- Purpose: anchors the four cables of a mobile robot's trailing lead, so that no pull reaches their plugs.
- It stands on a 6 mm deck plate; datum is the plate's top face.
- Four cable glands, thread M16 x 1.5 and 12 mm long, hexagon 19 across flats, with their axes level and side by side. The cables leave toward the deck's rear edge, which is 16 mm behind the bar's centre line.
- The deck has two holes for M6 countersunk screws from below, 104 mm apart.
- Worst pull: the robot drives to the end of its lead, 640 N in all along the cables.
- Used indoors, on a laboratory floor.
- Quantity: 3 a year.

Pull on the cables tries to tip the bar over its rear edge. At a height of 12.5 mm, 640 N makes 8,000 N mm. Over the 6 mm from screw to edge that is 670 N in each M6 screw, which a thread 12 mm deep in aluminium holds easily.

So a plain piece of flat bar is enough: 6061-T6, 12 x 25, sawn 120 mm long and drilled in a jig. The 12 mm thickness equals the glands' thread. The glands sit at mid height, where the corners of their hexagons, 11 mm from the axis, clear the deck by 1.5 mm. They stand 24 mm apart, so that neighbouring hexagons can turn past each other. The M6 threads lie 16 mm outside the end glands, with 5 mm of metal between the threads.

The model, in CadQuery:

```python
"""Tether bar. z = 0 is the deck plate's top face and y = 0 the bar's centre line, with the cables leaving toward +y; x = 0 is the robot's middle, 104 mm from the bar's near end."""

import cadquery as cq

PITCH = {6: 1, 16: 1.5}  # M16 is a fine thread
TETHERS = ((-128, 8), (-152, 5), (-176, 5), (-200, 5))
TETHER_SCREWS = (-216, -112)
TETHER_BAR = (12, 25)
GLAND = 16
SCREW = 6
SCREW_THREAD = 12

TETHER_ENDS = (TETHER_SCREWS[0] - 8, TETHER_SCREWS[1] + 8)


def tapped_hole(m, thread):
    """A blind tapped hole going up from the origin: the thread, the drill below it and the drill's point."""
    r = (m - PITCH[m]) / 2
    depth = thread + 2 * PITCH[m]
    return (
        cq.Workplane("XZ")
        .polyline([(0, 0), (m / 2, 0), (m / 2, thread), (r, thread), (r, depth), (0, depth + 0.6 * r)])
        .close()
        .revolve(360, (0, 0), (0, 1))
    )


thick, height = TETHER_BAR
bar = (
    cq.Workplane("XY")
    .box(TETHER_ENDS[1] - TETHER_ENDS[0], thick, height, centered=(False, True, False))
    .translate((TETHER_ENDS[0], 0, 0))
)

glands = (
    cq.Workplane("XZ", origin=(0, 0, height / 2))
    .pushPoints([(x, 0) for x, _ in TETHERS])
    .circle(GLAND / 2)
    .extrude(thick, both=True)
)
bar = bar.cut(glands)

for x in TETHER_SCREWS:
    bar = bar.cut(tapped_hole(SCREW, SCREW_THREAD).translate((x, 0, 0)))

result = bar
```
